A robot arm has a round opening under its elbow, through which the gear's screws are reached. It needs a closure that a customer can take off with one hex key.

The opening faces down and has a machined recess, Ø96 and 3 mm deep. Inside that is a ledge 2 mm wide, with four M3 threads on Ø87, evenly spaced, each in a 12 mm boss. Nothing may stand out below the arm, since trays and fixtures pass underneath.

It carries only its own weight and the odd knock, indoors in the dry. It is visible, so it should match the painted arm. Quantity is 300 a year.

A flat disc does this. Laser-cut sheet needs no tool, and 5052 takes paint and doesn't rust where it gets scratched.

I use the recess's whole 3 mm depth, which makes the disc flush. It also suits the screws: an M3 countersink goes 1.7 mm deep and leaves 1.3 mm of straight hole under it, so the heads sink in without a knife edge.

The diameter is 95.6 mm, 0.2 mm clear all round. That leaves space for paint and still looks like a closed joint. The four holes are 3.4 mm on Ø87, over the bosses, so the screws pull the sheet onto solid metal and don't bow it.

The part in build123d (millimetres):

```python
"""Elbow cap, drawn upside down: its countersunk outside is z = 0 and faces up here, but down on the arm."""

import math
from build123d import *

CLEAR = {3: 3.4, 4: 4.5, 5: 5.5, 6: 6.6, 8: 9, 10: 11}
COUNTERSINK_D = 6.8                          # ISO 10642 M3
CUT = Mode.SUBTRACT
CENTRE = [(0, 0)]


def circle_of(count, pcd, start=0, x=0):
    turns = [math.radians(start + 360 * k / count) for k in range(count)]
    return [(x + pcd / 2 * math.cos(t), pcd / 2 * math.sin(t)) for t in turns]


ELBOW_CAP = 96
CAP_T = 3
CAP_PLAY = 0.4
CAP_RIM = 9


def turned(profile, at=CENTRE, mode=Mode.ADD):
    """Revolves an outline of (diameter, z) about z, at each place."""
    outline = Face(Wire.make_polygon([(d / 2, 0, z) for d, z in profile]))
    with Locations(*at):
        add(Solid.revolve(outline, 360, Axis.Z), mode=mode)


def disc(d, z0, z1, at=CENTRE, mode=Mode.ADD):
    turned([(0, z0), (d, z0), (d, z1), (0, z1)], at, mode)


def countersunk(top, bottom, at):
    way = math.copysign(1, bottom - top)
    turned([(0, top), (COUNTERSINK_D, top), (CLEAR[3], top + way * (COUNTERSINK_D - CLEAR[3]) / 2), (CLEAR[3], bottom), (0, bottom)], at, CUT)


def cap_holes(d, x=0):
    return circle_of(4, d - CAP_RIM, 45, x)


d = ELBOW_CAP

with BuildPart() as part:
    disc(d - CAP_PLAY, -CAP_T, 0)
    countersunk(0, -CAP_T, cap_holes(d))

result = part.part
```
